Cover for the cell bay in the back of a handheld transmitter, opened by the customer with a small screwdriver.

Datum: the lower edge of the recess and the middle line. The recess is 56.4 mm wide, 51.9 mm high and 1.5 mm deep, with 3.2 mm corners. At its lower edge the case wall is 2.3 mm thick, and two openings, 6.6 mm wide and 12 mm to each side of the middle, lead behind it. There is 2 mm of depth there and 2 mm of reach past the edge.

One 2.2 x 6.5 mm tapping screw, head 4.2 mm across and 1.8 mm high, goes into a post 44.5 mm above the lower edge. Round the screw the post has a 7.4 mm recess, 2 mm deeper than the cover's seat. A nail can reach under the upper edge.

The cells lie 0.25 mm behind the seat and must stay in when the transmitter is dropped. The screw head must not stand out. Yearly quantity: 30,000.

One screw is enough if the opposite edge hooks in. Two tabs, 6 mm wide and 1.2 mm thick, reach 1.8 mm past the door's lower edge and behind the case wall, with 0.2 mm of play to it. The customer tilts the door in and fastens the top.

The plate is 56 x 51.5 x 1.5 mm. It lies flush in the recess with 0.2 mm of play all round and closes directly over the cells.

A 1.5 mm plate can't sink a 1.8 mm screw head. Round the screw the door therefore forms a cup 7 mm across that dips 2 mm into the post's recess. The head lies inside it, on a floor that is still 1.5 mm thick, and 5 mm of screw remain for the post.

The door is moulded in ABS. Its tabs have sloped undersides toward their tips, which helps them in at an angle.

The model, in CadQuery:

```python
"""Battery door. Two tabs hook under the shell, one screw holds it.

The recess's lower edge lies at y = 45.3, the middle line at x = 0. The door's outer face is at z = -24, and z runs into the case.
"""

import cadquery as cq

WALL = 2.3
BACK = -24
TAPPING_HOLE = 2.5
TOWER_BORE = 4.8
DOOR_W, DOOR_Y0, DOOR_Y1, DOOR_T, DOOR_PLAY, DOOR_SCREW = 56, 45.5, 97, 1.5, 0.2, (0, 89.8)
DOOR_TABS, DOOR_TAB_W, DOOR_TAB_T, DOOR_TAB_L, DOOR_DIMPLE = (-12, 12), 6, 1.2, 1.8, 2

hook = BACK + WALL + DOOR_PLAY
door = (
    cq.Workplane("XY", origin=(0, (DOOR_Y0 + DOOR_Y1) / 2, BACK))
    .rect(DOOR_W, DOOR_Y1 - DOOR_Y0)
    .extrude(DOOR_T)
    .edges("|Z")
    .fillet(3)
)

screw = cq.Workplane("XY", origin=(*DOOR_SCREW, BACK))
door = (
    door.union(screw.circle(TOWER_BORE / 2 + 1.1).extrude(DOOR_T + DOOR_DIMPLE))
    .cut(screw.circle(TOWER_BORE / 2).extrude(DOOR_DIMPLE))
    .cut(screw.circle(TAPPING_HOLE / 2).extrude(DOOR_T + DOOR_DIMPLE))
)

for x in DOOR_TABS:
    tab = (
        cq.Workplane("YZ", origin=(x, 0, 0))
        .polyline([
            (DOOR_Y0, BACK + DOOR_T),
            (DOOR_Y0 + 1.3, BACK + DOOR_T),
            (DOOR_Y0 + 1.2, hook + DOOR_TAB_T),
            (DOOR_Y0 - DOOR_TAB_L, hook + DOOR_TAB_T),
            (DOOR_Y0 - DOOR_TAB_L, hook + 0.3),
            (DOOR_Y0 - 1, hook),
            (DOOR_Y0, hook),
        ])
        .close()
        .extrude(DOOR_TAB_W / 2, both=True)
    )
    door = door.union(tab)

result = door
```
